For an exoskeleton's right knee: the part that joins shank to thigh and takes the drive's push. Datum: middle of the knee axis; x outboard, y back, z up, in mm.

- Thigh barrel: 50 diameter, 48 wide, turning 120° on a 15 shaft. Two bushes, 17 outside with 1 mm flanges facing the barrel, press into your part.
- Rubber buffer for the straight stop: 46 × 12 × 3, top at z −23. The bent stop has no buffer: at 120° the thigh lands on your part's back, at y 14 between z −34 and −85.
- Two push links: inner faces at x ±12.15, on an 8 pin at y 24.4, z −54.8; together 3.3 kN.
- Shank bar: 12 × 29.8, centred on x −22, y −5, top at z −49; four M6 threads at z −57, −72, −87 and −102, of which two are used at a time. It can be set 30 lower.
- Guards and caps: outer faces 65 apart, three M3 on a 37 circle each side, one of them straight in front of the axis.
- Shin cover: M3 at x 19, y −15 and 4, z −47.

Peak moment 190 Nm; 20 a year.

Fork, crank and shank socket all meet within 140 mm, so I mill them as one block of 7075-T6, from four sides. Separate pieces would need joints that carry the full 190 Nm.

Two cheeks straddle the barrel. The gap is 50.2 mm: 48 mm of barrel, two 1 mm flanges and 0.2 mm of play. With 65 mm outside, each cheek is 7.4 mm thick. The floor between them lies at z −26, so that the 3 mm buffer ends at z −23.

The crank behind is 24 mm wide and fits between the links. Its pin bears on the full width: 3,300 / (8 × 24) = 17 MPa.

Below, the block narrows to a tail with a channel 30 mm wide, open toward the inboard side. The shank bar slips in sideways, and the channel's walls keep it from turning. The 10 mm web behind it is 39 mm deep. Even if it took all 190 Nm alone, it would see 75 MPa. The bar's screws pass through this web from outboard.

The model, in build123d:

```python
"""Knee block right. It is drawn as the left one, with x outboard; the last line mirrors it, so that outboard is -x in the result."""

import math
from collections import namedtuple
from build123d import *

OUT = (1, 0, 0)
IN = (-1, 0, 0)
FRONT = (0, -1, 0)
LEAD = 0.5
PITCH = {3: 0.5, 4: 0.7, 5: 0.8, 6: 1, 8: 1.25}
CLEAR = {3: 3.4, 4: 4.5, 5: 5.5, 6: 6.6}
DRILL_POINT = 140
Pivot = namedtuple("Pivot", "pin bush_d bush_l flange_d tongue gap fork stop_r dowel_l")
KNEE_PIVOT = Pivot(15, 17, 8, 23, None, None, None, None, None)
FLANGE_T = 1
END_PLAY = 0.2
KNEE_X = 207
KNEE_Z = 475
ANKLE_X = 185
ANKLE_Y = -5
ANKLE_Z = 105
ROLL_RISE = 62
SHANK_BAR_T = 12
SHANK_BAR_HOLES = (206, 221, 236, 251)
THIGH_W = 48
BARREL_R = 25
POCKET_R = 6.5
KNEE_GAP = THIGH_W + 2 * FLANGE_T + END_PLAY
KNEE_W = 65
KNEE_SEAT = -26
KNEE_BASE = -35
KNEE_BACK = 14
KNEE_TAIL = [(-30, KNEE_BASE), (19, KNEE_BASE), (19, -59), (-6, -77, 7), (-6, -113), (-30, -113)]
SHIN_SCREWS = [(-15, -47), (4, -47)]
KNEE_CAP_CIRCLE = 37
CRANK_R = 60
CRANK_START = -66
LINK_R = 9
TRUNNION_D = 8
YOKE_HALF = 12


def polar(r, angle):
    return r * math.cos(math.radians(angle)), r * math.sin(math.radians(angle))


def circle_of(d, count, z=0, start=0):
    """The points of a bolt circle about z."""
    return [(*polar(d / 2, start + 360 * k / count), z) for k in range(count)]


def at_x(x, points):
    return [(x, p[0], p[1]) for p in points]


def side_plane(x):
    """Sketches in (y, z); extrudes outward."""
    return Plane.YZ.offset(x)


def front_plane(y):
    """Sketches in (x, z); extrudes forward."""
    return Plane.XZ.offset(-y)


def outline(corners):
    """A face through corners (u, v) or (u, v, radius)."""
    points, ends = [Vector(*c[:2]) for c in corners], []
    for k, corner in enumerate(corners):
        p = points[k]
        if len(corner) < 3 or not corner[2]:
            ends.append((p, None, p))
            continue
        a, b = (points[k - 1] - p).normalized(), (points[(k + 1) % len(points)] - p).normalized()
        half = math.acos(a.dot(b)) / 2
        reach = corner[2] / math.tan(half)
        ends.append((p + a * reach, p + (a + b).normalized() * corner[2] * (1 / math.sin(half) - 1), p + b * reach))
    edges = []
    for (start, middle, end), following in zip(ends, ends[1:] + ends[:1]):
        if middle is not None:
            edges.append(Edge.make_three_point_arc(start, middle, end))
        if (following[0] - end).length > 1e-6:
            edges.append(Edge.make_line(end, following[0]))
    face = Face(Wire(edges))
    return face if face.normal_at().Z > 0 else -face


def window(u0, u1, v0, v1, radius=0):
    return outline([(u0, v0, radius), (u1, v0, radius), (u1, v1, radius), (u0, v1, radius)])


def contour(profile):
    """The (radius, z) points of a turned profile, whose corners are (diameter, z) or (diameter, z, chamfer)."""
    points, out = [Vector(c[0] / 2, c[1]) for c in profile], []
    for k, (corner, p) in enumerate(zip(profile, points)):
        near = (points[k - 1], points[(k + 1) % len(points)])
        out += [p + (q - p).normalized() * corner[2] for q in near] if len(corner) > 2 and corner[2] else [p]
    return [(p.X, p.Y) for p in out]


def turned(profile):
    """The half section to revolve about z."""
    return Plane.XZ * outline(contour(profile))


def facing(point, out):
    """A place whose z points along out."""
    return Location(Plane(point, z_dir=out))


def sink(points, out, profile):
    """Cuts a hole of this profile at each point of the face that looks along out."""
    tool = Solid.revolve(turned(profile), 360, Axis.Z)
    add([facing(p, out) * tool for p in points], mode=Mode.SUBTRACT)


def drill_tip(d, depth):
    return [(d, -depth), (0, -depth - d / 2 / math.tan(math.radians(DRILL_POINT / 2)))]


def drilled(points, out, d, depth):
    sink(points, out, [(0, 0), (d, 0), (d, -depth), (0, -depth)])


def tapped(points, out, size, depth):
    """Blind threads, drilled two pitches deeper."""
    core = size - PITCH[size]
    sink(points, out, [(0, 0), (size, 0), (size, -depth), (core, -depth), *drill_tip(core, depth + 2 * PITCH[size])])


def seat(points, out, d, depth, far_lead=False):
    """Reamed or bored seats with a lead-in."""
    far = [(d, LEAD - depth), (d + 2 * LEAD, -depth)] if far_lead else [(d, -depth)]
    sink(points, out, [(0, 0), (d + 2 * LEAD, 0), (d, -LEAD), *far, (0, -depth)])


CRANK_PIN = polar(CRANK_R, CRANK_START)
SHANK_SCREWS = [(ANKLE_Y, ANKLE_Z + ROLL_RISE + z - KNEE_Z) for z in SHANK_BAR_HOLES[:2]]


def make_knee_block_left():
    half, stem = KNEE_W / 2, ANKLE_X - KNEE_X + SHANK_BAR_T / 2
    with BuildPart() as part:
        with BuildSketch(Plane.YZ):
            add(outline([(-BARREL_R, KNEE_BASE), (KNEE_BACK, KNEE_BASE), (KNEE_BACK, -22, 8.5), (BARREL_R, -10, 24), (BARREL_R, BARREL_R, BARREL_R), (-BARREL_R, BARREL_R, BARREL_R)]))
        extrude(amount=half, both=True)
        with Locations((0, 0, KNEE_SEAT)):
            Box(KNEE_GAP, 4 * BARREL_R, 4 * BARREL_R, align=(Align.CENTER, Align.CENTER, Align.MIN), mode=Mode.SUBTRACT)
        extrude(front_plane(KNEE_BACK) * outline(KNEE_TAIL), KNEE_BACK + BARREL_R, dir=FRONT)
        with BuildSketch(Plane.YZ):  # the crank
            tip, top, low = CRANK_PIN[0] + LINK_R, CRANK_PIN[1] + LINK_R, CRANK_PIN[1] - LINK_R
            add(outline([(0, KNEE_SEAT), (BARREL_R - 2, KNEE_SEAT), (tip, top - 4, 8), (tip, low, 8), (KNEE_BACK, low, POCKET_R), (KNEE_BACK, low - 9), (0, low - 9)]))
        extrude(amount=YOKE_HALF, both=True)
        extrude(Plane.XZ * outline([*KNEE_TAIL[2:5], (KNEE_TAIL[2][0], KNEE_TAIL[4][1])]), CRANK_R, both=True, mode=Mode.SUBTRACT)
        with BuildSketch(side_plane(stem)):
            add(window(ANKLE_Y - 15, ANKLE_Y + 15, -140, KNEE_BASE - 6, POCKET_R))
        extrude(amount=-half, mode=Mode.SUBTRACT)
        seat([(half, 0, 0)], OUT, KNEE_PIVOT.bush_d, KNEE_W, far_lead=True)
        drilled(at_x(half, circle_of(KNEE_CAP_CIRCLE, 3, start=60)), OUT, 3, KNEE_W)
        seat([(YOKE_HALF, *CRANK_PIN)], OUT, TRUNNION_D, 2 * YOKE_HALF, far_lead=True)
        drilled(at_x(stem, SHANK_SCREWS), IN, CLEAR[6], half)
        tapped(at_x(KNEE_TAIL[1][0], SHIN_SCREWS), OUT, 3, 7)
    return part.part


result = mirror(make_knee_block_left(), Plane.YZ)
```
